- Needed: 240 a year, eight in each octocopter.
- Job: an upright web between the body's floor and its deck, beside each rotor arm. It carries the deck and the batteries on it, about 1.25 kg per web, and several times that load in a hard landing.
- Positions: radius from the body's centre; height from the arm's axis.
- Deck: 1.5 mm sheet, underside at -36 mm. Its square hatch opening reaches radius 92 mm along this line. Two slots for the web, 10.3 x 1.7 mm, are centred at radii 140 and 174 mm.
- Floor: top at -92.5 mm, soft plastic, bedded in 1 mm of sealant. From radius 219 mm outward it may be cut open for the landing gear.
- Circuit board on the floor: reaches radius 79 mm.
- Two frame plates at radii 226 and 280 mm, each with an M3 thread at -46 mm. Uneven thrust puts up to 120 N on these joints.
- Leads run alongside, so no sharp edges.

The main loads lie in the plane of the web, so a flat piece does the job: 1.5 mm 6061-T6, cut by laser, edges brushed by hand for the leads, then anodised for bonding.

The foot runs from radius 84 to 203 mm, between the circuit board and the cut-out for the gear. It ends 1 mm above the floor, which leaves room for the sealant. The inner end slopes back, so that the top edge starts at 112 mm, clear of the hatch.

Two tabs, 10 mm long, stand in slots in the deck. They rise 1.4 mm and so stay below its top. Beyond the foot the web narrows to a tail 20 mm deep, which laps both frame plates and takes one screw in each. At 120 N the sheet bears on its M3 screw with 27 MPa.

Two large windows with rims of at least 7 mm and a post between them take out weight where the sheet does little.

The model, in CadQuery:

```python
"""Rib, drawn lying flat: x is the radius, y the height and z the thickness."""

import cadquery as cq

SEALANT = 1
WALL = 1.5
FLOOR = -94
DECK_Z = -36
DECK_T = 1.5
YOKE_RS = (226, 280)
YOKE_T = 6
RIB_T, RIB_TOE, RIB_START, RIB_HEEL, RIB_END = 1.5, 84, 112, 203, 286  # a rib carries deck and batteries, and hangs by its tail on both frame plates (YOKE)
RIB_TOE_H, RIB_TAIL_H, RIB_SCREW_Z, RIB_TABS, RIB_TAB_L, RIB_RIM, RIB_POST = 6, 20, -46, (140, 174), 10, 7, 158
CLOSE_FIT = 3.2
INNER_FLOOR = FLOOR + WALL


def outline(rows, thickness):
    """A plate through corners (u, v) or (u, v, corner radius)."""
    plate = cq.Workplane("XY").polyline([r[:2] for r in rows]).close().extrude(thickness)
    for r in rows:
        if len(r) > 2:
            corner = cq.selectors.NearestToPointSelector((r[0], r[1], thickness / 2))
            plate = plate.edges("|Z").edges(corner).fillet(r[2])
    return plate


def window(corners, rim, radius, thickness):
    """What is left of a polygon inside a rim, with round corners."""
    return (
        cq.Workplane("XY")
        .polyline(corners)
        .close()
        .offset2D(-rim, "intersection")
        .extrude(thickness)
        .edges("|Z")
        .fillet(radius)
    )


foot, tail, root = INNER_FLOOR + SEALANT, DECK_Z - RIB_TAIL_H, YOKE_RS[0] + YOKE_T
rib = outline([(RIB_TOE, foot), (RIB_HEEL, foot), (root, tail, 10), (RIB_END, tail, 4), (RIB_END, DECK_Z), (RIB_START, DECK_Z), (RIB_TOE, foot + RIB_TOE_H, 2)], RIB_T)
rib = rib.union(
    cq.Workplane("XY")
    .pushPoints([(r, DECK_Z) for r in RIB_TABS])
    .rect(RIB_TAB_L, 2 * DECK_T - 0.2)
    .extrude(RIB_T)
)
for corners in ([(RIB_TOE, foot), (RIB_POST + RIB_RIM / 2, foot), (RIB_POST + RIB_RIM / 2, DECK_Z), (RIB_START, DECK_Z)],
                [(RIB_POST - RIB_RIM / 2, foot), (RIB_HEEL - RIB_RIM, foot), (root - RIB_RIM, DECK_Z), (RIB_POST - RIB_RIM / 2, DECK_Z)]):
    rib = rib.cut(window(corners, RIB_RIM, 10, RIB_T))
rib = rib.cut(
    cq.Workplane("XY")
    .pushPoints([(r, RIB_SCREW_Z) for r in YOKE_RS])
    .circle(CLOSE_FIT / 2)
    .extrude(RIB_T)
)

result = rib
```
